Pivot pins on a sprayer's front axle must neither turn nor walk out, yet come out easily when the bushes are worn. This part locks one pin to the plate that it passes through.

- The pin is 16 mm thick and stands 9 mm out of the plate.
- A slot across one side of the pin is 4 mm wide and starts 0.5 mm below the plate's face. Its flat floor lies 5 mm from the pin's axis.
- The plate has an M6 thread 20 mm from that axis, on the slot's side.
- Bush friction tries to turn the pin with up to 10 N m.
- Mud, water, chemicals. 450 a year.

A flat plate in the slot stops both movements at once. Its straight edge faces the slot's floor, so the pin can turn only a few degrees as long as this keeper can't swing, and its thickness lies in the slot, so the pin can walk only 0.5 mm either way.

I cut it by laser from 3 mm stainless 304, 25 x 28 mm with 2 mm corners. In a 4 mm slot that starts just below the plate's face it lies flat with 0.5 mm to spare on each side. Its edge sits 5.2 mm from the pin's axis, 0.2 mm off the floor, and reaches 2.8 mm into the pin.

The floor is about 12 mm wide, so 10 N m pushes at 6 mm from the middle with some 1,600 N. One M6 screw in the middle is strong enough for that force, but the push passes 6 mm beside it and tries to swing the keeper round it with the same 10 N m. Tight, the screw clamps with some 9,000 N, and friction of 0.15 at about 5 mm from its middle holds only 7 N m. With one screw, and the play in its 6.6 mm hole, keeper and pin would therefore turn together by some 13 degrees each way before they jam, and this rocking could work the screw loose.

So the keeper has two 6.6 mm holes, 7 mm either side of its middle line and 20 mm out from the pin's axis, and its width of 28 mm leaves 3.7 mm of steel beside each. The push falls between the two M6 screws. What is left is 0.2 mm at the floor and 0.3 mm of play in the holes: 0.5 mm at 6 mm from the middle, so the pin turns 5 degrees at most. Medium thread locker keeps the screws from working loose in that play. I ask the plate's designer for two M6 threads to match the holes, in place of the one.

Tumbling takes off the burrs, and passivating keeps the cut edges from rusting.

The part in build123d (millimetres):

```python
"""Keeper. Origin on the pin's axis."""

from build123d import *

PIN_FLAT = 5
KEEPER_T, KEEPER_L, KEEPER_W, KEEPER_SCREW = 3, 25, 28, 20  # the keeper lies in the slot, so a pin can't walk out
KEEPER_SIDE = 7  # two screws, this far either side of the middle line: the pin's push falls between them, so the keeper can't swing
CLEAR = {4: 4.5, 5: 5.5, 6: 6.6, 10: 11}  # clearance holes, ISO 273
CUT = Mode.SUBTRACT

with BuildPart() as part:
    with BuildSketch():
        with Locations((PIN_FLAT + 0.2 + KEEPER_L / 2, 0)):
            RectangleRounded(KEEPER_L, KEEPER_W, 2)
        with Locations((KEEPER_SCREW, -KEEPER_SIDE), (KEEPER_SCREW, KEEPER_SIDE)):
            Circle(CLEAR[6] / 2, mode=CUT)
    extrude(amount=KEEPER_T)

result = part.part
```
